- Two of these guide the sliding block of a sprung vehicle wheel; 800 are needed a year.
- Datum: underside of the fixed plate above; distances run down from it.
- Plate: a 20 mm socket reaches 16 mm up from the datum. An M8 screw from above enters the rod's end by 31 mm and is tightened to 28 N m.
- Ball bushings for 20 mm shafts sit in the block at 44 to 86 mm and 119.5 to 149.5 mm when it hangs fully down. The block rises 18 mm, and 2 mm more on its buffers.
- A standard 20 x 1.2 mm circlip, its upper face at 91 mm, takes the end stops: up to 2.5 kN upward and 0.4 kN downward.
- Bending at the datum: up to 90 N m.
- The lower end can be reached only from below, and must be held there while the screw is turned.
- Dust and damp.

Balls run directly on this rod, so it has to be hard, round and rustproof. Hardened, ground and chromed 20 mm shafting is sold that way; only its ends and one groove are machined.

The length is 167 mm: 16 mm in the plate, 149.5 mm to the end of the lower bushing, and 1.5 mm beyond. The M8 thread is 34 mm deep for the screw's 31 mm. Round that hole the section modulus is 765 mm³, so 90 N m gives 118 MPa.

Spanner flats would cut into the track of the lower bushing. Two 4 mm holes in the end face, 11 mm apart and 5 mm deep, take a pin spanner instead.

The circlip's groove is 19 mm in diameter and 1.3 mm wide. It stays between the bushings over the whole travel, and 2.5 kN on its 0.5 mm shoulder is only 83 MPa. A 0.8 mm chamfer leads the lower end past the balls.

The part in CadQuery (millimetres):

```python
"""Guide rod. Z = 0 is its lower end, 151 mm below the plate's underside, and Z runs up."""

import cadquery as cq

EDGE, FINE_EDGE = 0.5, 0.3  # broken edges
LEAD_IN = 0.8
G6 = 0.02  # the clearance of a ground sliding fit, off the shaft
PITCH = {3: 0.5, 4: 0.7, 5: 0.8, 6: 1.0, 8: 1.25}
CORE = {3: 2.5, 4: 3.3, 5: 4.2, 6: 5.0, 8: 6.8}
TYRE_D = 150
AXLE_Z = TYRE_D / 2
BLOCK_TOP = 78
PLATE_GAP = 52
ROD_D = 20
ROD_RECESS = 16  # the rod's clamped end face takes 60 N m, and this socket the rest of the 90 at peak torque
ROD_THREAD_DEPTH = 34
SPANNER_HOLE_D, SPANNER_SPAN, SPANNER_DEPTH, ROD_TAIL = 4, 11, 5, 1.5  # a pin spanner holds the rod's lower end while its screw is tightened
SLEEVE_D = 32
SLEEVE_L = 34
GUIDE_BUSH = (ROD_D, 28, 30)  # KH2030
TRAVEL = 18  # to the buffers, which give 2 mm more under about 5 kN
ROD_CLIP = (19, 2.6, 1.2)  # DIN 471 20: groove, width from it, thickness
STOP_WASHER, SEAT_WASHER = (20.1, 28, 2), (22.1, SLEEVE_D - 0.1, 2)  # DIN 988
BUFFER_T = 5
REBOUND_T = 3
Z_BLOCK_TOP = AXLE_Z + BLOCK_TOP
Z_PLATE = Z_BLOCK_TOP + PLATE_GAP
Z_REBOUND = Z_BLOCK_TOP - SLEEVE_L - REBOUND_T
Z_CLIP = Z_REBOUND - STOP_WASHER[2] - ROD_CLIP[2]
Z_BUFFER = Z_CLIP - STOP_WASHER[2] - BUFFER_T
Z_SEAT = Z_BUFFER - TRAVEL - SEAT_WASHER[2]
Z_BUSH = Z_SEAT - FINE_EDGE - GUIDE_BUSH[2]
Z_ROD = Z_BUSH - ROD_TAIL
ROD_L = Z_PLATE + ROD_RECESS - Z_ROD
CLIP_PLAY = 0.1

ROD_CLIP_GROOVE = (ROD_CLIP[0], ROD_D, Z_CLIP - Z_ROD, ROD_CLIP[2] + CLIP_PLAY)


def groove(inner, outer, start, width):
    return cq.Workplane("XY", origin=(0, 0, start)).circle(outer / 2).circle(inner / 2).extrude(width)


def drill_depth(size, thread_depth):
    return thread_depth + 3 * PITCH[size]


def blind_thread(body, size, depth):
    """A tapped hole over its tap drill, in the middle of the top face."""
    return (
        body.faces(">Z").workplane().hole(size, depth)
        .faces(">Z").workplane().hole(CORE[size], drill_depth(size, depth))
    )


rod = (
    cq.Workplane("XY")
    .circle((ROD_D - G6) / 2)
    .extrude(ROD_L)
    .faces("<Z").chamfer(LEAD_IN)
    .faces(">Z").chamfer(EDGE)
    .cut(groove(*ROD_CLIP_GROOVE))
)
rod = blind_thread(rod, 8, ROD_THREAD_DEPTH)
rod = (
    rod.faces("<Z").workplane()
    .pushPoints([(-SPANNER_SPAN / 2, 0), (SPANNER_SPAN / 2, 0)])
    .hole(SPANNER_HOLE_D, SPANNER_DEPTH)
)

result = rod
```
